- Keeps fingers off four live copper bars above a main breaker while the cabinet's cover is off. Fitters want to see the joints.
- Datum: the middle of the breaker's front face. M4 threads there, 70 mm to each side and 113 up.
- The bars' outer edges are 130 mm to each side. Their bolts reach 310 up.
- The bars leave rearward by an opening in the back wall, from 268 to 348 up. That wall is 213 mm behind the datum.
- A bracket 330 mm wide stands behind the breaker, up to 237, its face 103 mm back.
- To the left leave a copper strip, 32 mm high, its middle 187 up and its face 55 back, and 3 mm wires, 187 up and 14 to 28 back.
- To the right leave three 5 mm cables, 187 up and 10 to 28 back, from current transformers on the bars. These reach 139 mm out.
- Room: cover 10 mm in front; cables cross at 321 up.
- 400 V. 120 a year.

Clear polycarbonate of V0 grade insulates, doesn't feed a flame, and shows the joints. One 2 mm sheet is cut and bent hot over a form into a hood with front, roof and two sides.

It is 300 mm wide, which leaves 18 mm beside the bars. The front runs from 88 to 320 mm up, over the bolts and just under the crossing cables. Two 4.5 mm holes take the M4 screws.

Up to 241 mm the sides stop 2 mm short of the bracket. Above it they reach back to 4 mm from the wall.

A 38 mm slot in the left side gives the strip 3 mm above and below. An 8 mm slot, open to the rear, lets the wires out; it is cut in both sides. The hood lifts off forward without undoing either.

Behind the strip the left slot stays open, 38 mm high and 40 mm deep: a finger gets in and meets the left bar 18 mm inside. The hood can't close this hole and still lift off past the strip, so the bracket's designer is asked for a guard: an angle of the same 2 mm polycarbonate, 50 mm high, from 162 to 212 mm up. It is screwed to the bracket's face 1 mm inside the hood's left side and reaches 38 mm forward, to 2 mm behind the strip. Its foot turns toward the bars, since the hood's side leaves only 2 mm in front of the bracket. Apart from the wires' 8 mm slot, no gap round the strip is then over 3 mm, and the hood still lifts off forward. The bracket must have this guard before the hood is made.

The wall's opening rises 28 mm above the hood's roof. That gap is not covered and needs a strip of its own. The model below has only the hood: it still lacks this strip, and the guard belongs to the bracket.

The part in build123d (millimetres):

```python
"""Feed shield. A hood over the feed bars, which are live whenever the engine runs. The neutral link and the sensing wires pass its slots.
The origin is the middle of the breaker's front face; y points up and z forward."""

import math
from build123d import *

SIDES = NEAR, FAR = -1, 1  # here left and right
T, BEND = 2, 4  # sheet, and the outside radius of its bends
PANEL_Y = -19
PANEL_T = 6
GEAR_Y = PANEL_Y - PANEL_T
BREAKER_Y = -135
BREAKER_Z = 328
BREAKER_H = 276
FEED_SHIELD_W, FEED_SHIELD_TOP, BRACKET_Z = 300, 648, (195, 565)
BREAKER_DEPTH, SHIELD_SCREWS = 103, [(s * 70, 25 - BREAKER_H / 2) for s in SIDES]
EARTH_BAR_SCREWS = [(-262, 130), (-262, 550)]
EARTH_WAYS = [35 * k for k in range(-5, 6)]
EARTH_BAR_AT = [sum(pair) / 2 for pair in zip(*EARTH_BAR_SCREWS)]
NEUTRAL_WAY = EARTH_WAYS[-1]
NEUTRAL_LINK_W = 32
NEUTRAL_LINK_Z = EARTH_BAR_AT[1] + NEUTRAL_WAY
CUT = Mode.SUBTRACT
WAY = {"x": Vector(1, 0, 0), "y": Vector(0, 1, 0), "z": Vector(0, 0, 1)}
X, Y, Z = WAY.values()


def rounded(points, radii, closed):
    """The lines and arcs through corners with these radii."""
    corners = []
    for k, (p, r) in enumerate(zip(points, radii)):
        if r:
            a, b = (points[k - 1] - p).normalized(), (points[(k + 1) % len(points)] - p).normalized()
            half = math.radians(a.get_angle(b)) / 2
            corners.append([p + a * (r / math.tan(half)), p + (a + b).normalized() * (r / math.sin(half) - r), p + b * (r / math.tan(half))])
        else:
            corners.append([p])
    edges = []
    for corner, following in zip(corners, corners[1:] + corners[:closed]):
        if len(corner) == 3:
            edges.append(Edge.make_three_point_arc(*corner))
        if (following[0] - corner[-1]).length > 1e-6:
            edges.append(Edge.make_line(corner[-1], following[0]))
    return Wire(edges)


def outline(corners):
    """A sketch inside corners (u, v) or (u, v, radius)."""
    return Face(rounded([Vector(c[:2]) for c in corners], [c[2] if len(c) > 2 else 0 for c in corners], True))


def rect(u0, u1, v0, v1, r=0):
    return outline([(u0, v0, r), (u1, v0, r), (u1, v1, r), (u0, v1, r)])


def disc(d, at=(0, 0), bore=0):
    return Pos(*at) * Face(Wire.make_circle(d / 2), [Wire.make_circle(bore / 2)] if bore else [])


def folded(path, t=T, r=T):
    """The section of a folded sheet that lies to the left of path; r, or a corner's third number, is the inside radius."""
    points = [Vector(p[:2]) for p in path]
    lefts = [Z.cross(b - a).normalized() for a, b in zip(points, points[1:])]
    face, back = [], []
    for given, p, a, b in zip(path, points, lefts[:1] + lefts, lefts + lefts[-1:]):
        turn, inside = a.cross(b).Z, given[2] if len(given) > 2 else r
        q = p + (a + b) * (t / (1 + a.dot(b)))
        face.append((p.X, p.Y, inside + t * (turn > 0) if abs(turn) > 1e-9 else 0))
        back.append((q.X, q.Y, inside + t * (turn < 0) if abs(turn) > 1e-9 else 0))
    return outline(face + back[::-1])


def prism(sketch, axis, start, end, mode=Mode.ADD, at=Location()):
    """Extrudes a sketch, or several, along an axis. Their u, v are y, z along x; x, z along y; x, y along z."""
    plane = {"x": Plane.YZ.offset(start), "y": Plane.XZ.offset(-start), "z": Plane.XY.offset(start)}[axis]
    faces = [at * plane.location * face for face in (sketch if isinstance(sketch, list) else [sketch])]
    extrude(faces, end - start, dir=way_of(at, WAY[axis]), mode=mode)


def holes(d, places, axis, start, end, at=Location()):
    prism([disc(d, place) for place in places], axis, start, end, CUT, at)


def way_of(place, way=Z):
    return (place * Pos(way)).position - place.position


def feed_shield_holes():
    return [(u, -v) for u, v in SHIELD_SCREWS]


half, foot, top, back = FEED_SHIELD_W / 2, BREAKER_H / 2 - 50, FEED_SHIELD_TOP - BREAKER_Z, BREAKER_Y - GEAR_Y - BREAKER_DEPTH + BEND
link, clear = NEUTRAL_LINK_Z - BREAKER_Z, NEUTRAL_LINK_W / 2 + 3
with BuildPart() as shield:
    prism(folded([(half, back), (half, T), (-half, T), (-half, back)]), "y", foot, top - BEND)
    prism(rect(foot, BRACKET_Z[1] - BREAKER_Z + BEND, back, T - BREAKER_DEPTH), "x", -half, half, CUT)
    prism(rect(link - 4, link + 4, back, -10, 3), "x", -half, half, CUT)
    prism(rect(link - clear, link + clear, back, -52, 3), "x", -half, 0, CUT)
    prism(folded([(top, back), (top, T), (foot, T)]), "x", BEND - half, half - BEND)
    holes(4.5, feed_shield_holes(), "z", 0, T)

result = shield.part
```
